Two small radars ride on a drone's landing-gear brace: one looks ahead for obstacles, the other down at the crop. They need a common mount.

Datum: the brace's axis, with x along it, y aft and z up.

- The brace is a 16 mm tube, straight from x = −110 to +110.
- Two bought P-clips hang the mount from it. Each has a flat tab with its underside at z = −10 and an M4 screw at y = −18, with a 7 mm lock nut below. Their places along x are free.
- Each radar is 68 mm square and 19 mm thick with its radome, with two M4 threads 40 mm apart across the middle of its back. The screws are M4 × 10, and the threads are 10 mm deep.
- The two faces must stay square to each other, with nothing in front of either.
- Vibration, spray and washing. 300 a year, without special tooling.

Two faces at a right angle are one bend in a sheet. I laser-cut 2 mm 5052-H32, which bends without cracking and resists the spray, and anodise it. That needs no tool, and the single bend holds the two radars square.

The flat part lies under the clips' tabs and carries the downward radar on its underside. At the front edge the sheet turns up by 42 mm and carries the forward radar on its outer face. Both radars are therefore outside the angle, with nothing in their view. An M4 × 10 screw passes 2 mm of sheet and enters the radar by 8 mm, short of the thread's end.

The clips go at x = −88 and +24, beyond the edges of the downward radar at −56 and +12, so their nuts can be reached with it in place. The tray is 136 mm long, which leaves 12 mm of sheet beyond each clip screw.

The model, in build123d:

```python
"""Radar tray."""

from build123d import *

SHEET_T, BEND_R = 2, 2.5
BRACE_D = 16
RADAR_X = -62
RADAR_REACH = 62
RADAR_SCREW = 20
BRACE_CLIPS_X = (-88, 24)
DOWN = (0, 0, -1)
ON = (Align.CENTER, Align.CENTER, Align.MIN)
BOTH = (1, -1)


def rod(at, along, d, length, mode=Mode.ADD):
    with Locations(Plane(at, z_dir=along)):
        Cylinder(d / 2, length, align=ON, mode=mode)


def folded(line, plane):
    """The section of a bent sheet, from its middle line."""
    with BuildSketch(plane) as sketch:
        with BuildLine():
            FilletPolyline(*line, radius=BEND_R + SHEET_T / 2)
        trace(line_width=SHEET_T)
    return sketch.sketch


TRAY_Z, CLIP_TAB, ALTIMETER_AT = -BRACE_D / 2 - 2, -18, (-22, -26)
RADAR_LINE = [(12, TRAY_Z - SHEET_T / 2), (-RADAR_REACH, TRAY_Z - SHEET_T / 2), (-RADAR_REACH, TRAY_Z + 40)]
RADAR_Z = TRAY_Z + 26

with BuildPart() as tray:
    extrude(folded(RADAR_LINE, Plane.YZ.offset(BRACE_CLIPS_X[0] - 12)), BRACE_CLIPS_X[1] - BRACE_CLIPS_X[0] + 24, dir=(1, 0, 0))
    for x, y in (*((x, CLIP_TAB) for x in BRACE_CLIPS_X), *((ALTIMETER_AT[0] + s * RADAR_SCREW, ALTIMETER_AT[1]) for s in BOTH)):
        rod((x, y, TRAY_Z), DOWN, 4.5, SHEET_T, Mode.SUBTRACT)
    for s in BOTH:
        rod((RADAR_X + s * RADAR_SCREW, -RADAR_REACH - SHEET_T, RADAR_Z), (0, 1, 0), 4.5, 2 * SHEET_T, Mode.SUBTRACT)

result = tray.part
```
